A robot arm stands on a welded steel column of 150 x 150 x 5 mm square tube, and this part is the column's upper end. From the column's axis, the arm's base plate is held by four M12 screws at ±72 mm in both directions and located by two 8 mm pins at ±48 mm on one centreline. The screws reach 16 mm below the joint face. The arm loads the joint with 680 N m at rest and 1,512 N m at peak. A cabinet roof with a 174 mm square opening must be lowered over the part. One per cell, 200 a year.

The roof opening sets the outline. At 170 mm square, with 2 mm corner chamfers, the head passes with 2 mm each side and still overhangs the tube by 10 mm for the weld.

It is cut by laser from 20 mm S235 and tapped. Welding pulls a plate out of flat, so 1 mm is faced off on the finished column, which leaves 19 mm. The 16 mm of screw then ends 3 mm above the tube's corners, which lie right under the threads. There the threads also open into the weld's path: they reach out to 78 mm from the axis, and the tube's outside is at 75 mm. A bead carried round the corners would run into them, so the head is welded with four beads of 120 mm, one in the middle of each side, which end 6 mm short of the threads. With a 3 mm throat, two opposite beads alone take the peak at 1,512 / 0.15 = 10.1 kN each, which is 28 N/mm². The worst pull is along a diagonal, where one screw takes 1,512 / 0.204 = 7.4 kN at peak torque, which an M12 carries easily.

The two pin holes are reamed after welding too, 10 mm deep and blind, so that a pin cannot drop into the column. There is a 50 mm hole in the middle.

The part in CadQuery (millimetres):

```python
"""Column head."""

import cadquery as cq

COLUMN_HEAD = 170  # welded to the tube with four beads of 120, one in the middle of each side: the threads open over the tube's corners
COLUMN_HEAD_T = 19
HEAD_BOLTS = [(a * 72, b * 72) for a in (1, -1) for b in (1, -1)]  # outside the arm's round foot, which stands on the base plate: the arm lifts off with its plate
HEAD_DOWELS = [(48, 0), (-48, 0)]

t = COLUMN_HEAD_T

plate = (
    cq.Workplane("XY")
    .rect(COLUMN_HEAD, COLUMN_HEAD)
    .extrude(t)
    .edges("|Z")
    .chamfer(2)
)

# central opening and the M12 threads
plate = plate.cut(cq.Workplane("XY").circle(25).extrude(t))
plate = plate.cut(cq.Workplane("XY").pushPoints(HEAD_BOLTS).circle(6).extrude(t))

# blind reamed dowel holes, 8 x 10 deep, with the drill's tip below
dowel_hole = (
    cq.Workplane("XZ")
    .polyline([(0, 0.5), (4, 0.5), (4, -10), (0, -12.4)])
    .close()
    .revolve(360, (0, 0), (0, 1))
)
for x, y in HEAD_DOWELS:
    plate = plate.cut(dowel_hole.translate((x, y, t)))

result = plate
```
